Two diamond wheels grind silicon wafers in a wet chamber. This part is the chamber's rear wall; it keeps water and grit away from the iron columns behind.

Datum: x from the middle, y backward from the chamber's rear inner plane, z up from the upper face of its floor.

- The floor is sheet and reaches back to y = 5.
- The side walls end at y = 0. Their outer faces stand at x = ±425.95.
- A flat hood lies on the walls at z = 336.1 and reaches back to y = 20. Its one rear screw, M4, passes at x = 0, y = 12, and must come out from above.
- Below the hood's top face, the columns begin at y = 27.
- Joints to floor and sides must hold water.
- Exposure: pure water with silicon and diamond grit, all day.
- Loads: spray and the hood's weight.
- We need 30 a year.

A watertight wall with a ledge for the hood can be one folded sheet. I use 304 of 1.9 thickness, because it resists constant wetting and can be welded through to floor and sides. Laser cutting and one fold suit 30 a year, as they need no press tool of their own.

The wall is 856 wide, so it covers the ends of both side walls and stands about 2 past their outer faces. That leaves a corner to weld along. It stands on the floor, whose edge projects 3.1 behind it for the same reason.

At the top, a lip turns backward and ends 20.95 from the inner face. It supports the hood to its edge, stiffens the wall's upper edge, and still clears the columns by 6. The M4 thread is tapped straight into the lip, outside the chamber and away from the spray. It gets only 2.7 turns in 1.9 sheet, which is enough for a screw that merely holds a cover down.

The part in FreeCAD (millimetres):

```python
"""Chamber back.

The origin lies in the middle of the wall's thickness, level with the floor's underside: 0.95 behind and 1.9 below the brief's datum.
"""

import math
import FreeCAD as App
import Part
from FreeCAD import Vector

SHEET = 1.9
UP = Vector(0, 0, 1)
PITCH = {4: 0.7}


def folded(lip, top, span, t=SHEET, r=SHEET):
    """Sheet bent with the inside radius r, drawn over span."""
    x = span[0]
    centre = Vector(x, t / 2 + r, top - t - r)
    slant = Vector(0, -math.sqrt(0.5), math.sqrt(0.5))
    outer = [centre + Vector(0, -r - t, 0), centre + slant * (r + t), centre + Vector(0, 0, r + t)]
    inner = [centre + Vector(0, 0, r), centre + slant * r, centre + Vector(0, -r, 0)]
    foot = [Vector(x, t / 2, SHEET), Vector(x, -t / 2, SHEET)]
    end = [Vector(x, lip, top), Vector(x, lip, top - t)]
    edges = [
        Part.LineSegment(foot[0], foot[1]).toShape(),
        Part.LineSegment(foot[1], outer[0]).toShape(),
        Part.Arc(*outer).toShape(),
        Part.LineSegment(outer[2], end[0]).toShape(),
        Part.LineSegment(end[0], end[1]).toShape(),
        Part.LineSegment(end[1], inner[0]).toShape(),
        Part.Arc(*inner).toShape(),
        Part.LineSegment(inner[2], foot[0]).toShape(),
    ]
    return Part.Face(Part.Wire(edges)).extrude(Vector(span[1] - span[0], 0, 0))


def tap(d, length, seat):
    """Tapped hole for a screw, four pitches deeper than its tip."""
    depth = length + 4 * PITCH[d]
    return Part.makeCylinder(d / 2, depth, seat - UP * depth, UP)


PAN = 425
PAN_BACK = 428
HOOD_Z = 338
LIP = 20
AT_CHAMBER_BACK = Vector(0, PAN_BACK + SHEET / 2, 0)
HOOD_SCREW = Vector(0, PAN_BACK + 12, HOOD_Z + SHEET)

wall = folded(LIP, HOOD_Z, (-PAN - 3, PAN + 3))
result = wall.cut(tap(4, 10, HOOD_SCREW - AT_CHAMBER_BACK))
Part.show(result)
```
